A rack of 480 vials stands in a wet drip tray on six legs that carry its weight of about 5 kg and the 130 N with which needles press on it; five of the six are this part, and 300 of these legs are needed a year. The rack's underside is 51.8 mm above the tray floor and has a 2.8 mm pilot hole, 10.5 mm deep, on the leg's axis for a 3.5 × 19 mm tapping screw with a 6.6 mm head; at the corners that axis lies 19 mm from both edges of the rack. One of the legs also drops over a steel pin on the same axis, 11 mm in diameter and 8 mm high, which places the rack together with a larger pin under the sixth leg, a different part.

All five legs are alike, so whichever is fitted over the pin will locate the rack. HDPE stands the buffer and the washing-up, and a plain milled block needs no mould.

The leg is 38 mm square, which brings it flush with the rack's edges at the corners and gives a steady foot. Even the whole 180 N on one leg is under 0.2 MPa. The height is the 51.8 mm between tray and rack.

One 12 mm bore from below does two jobs. It fits over the 11 mm pin with 1 mm of play, and lets the screw and its driver in. It stops 10 mm below the top. Through that web the 19 mm screw bites 9 mm into the rack, within its pilot hole. The web has a 4.2 mm clearance hole, so the screw pulls the leg tight. A small lead-in at the mouth helps the leg find the pin, and the upright edges are rounded to 2 mm.

CAD program (CadQuery, mm):

```python
"""Rack leg."""

import cadquery as cq

LEAD_IN = 0.4
BASE_TOP = 52
TRAY_T = 1.2
RACK_H = 42
RACK_TOP = 147
LEG, LEG_Z = 38, BASE_TOP + TRAY_T
LEG_H = RACK_TOP - RACK_H - LEG_Z
LEG_WEB = 10
PIN_D = 12

leg = (
    cq.Workplane("XY")
    .box(LEG, LEG, LEG_H, centered=(True, True, False))
    .edges("|Z")
    .fillet(2)
    .faces("<Z")
    .workplane(origin=(0, 0, 0))
    .cboreHole(4.2, PIN_D, LEG_H - LEG_WEB)
    .faces("<Z")
    .edges(cq.selectors.RadiusNthSelector(-1))
    .chamfer(LEAD_IN)
)

result = leg
```
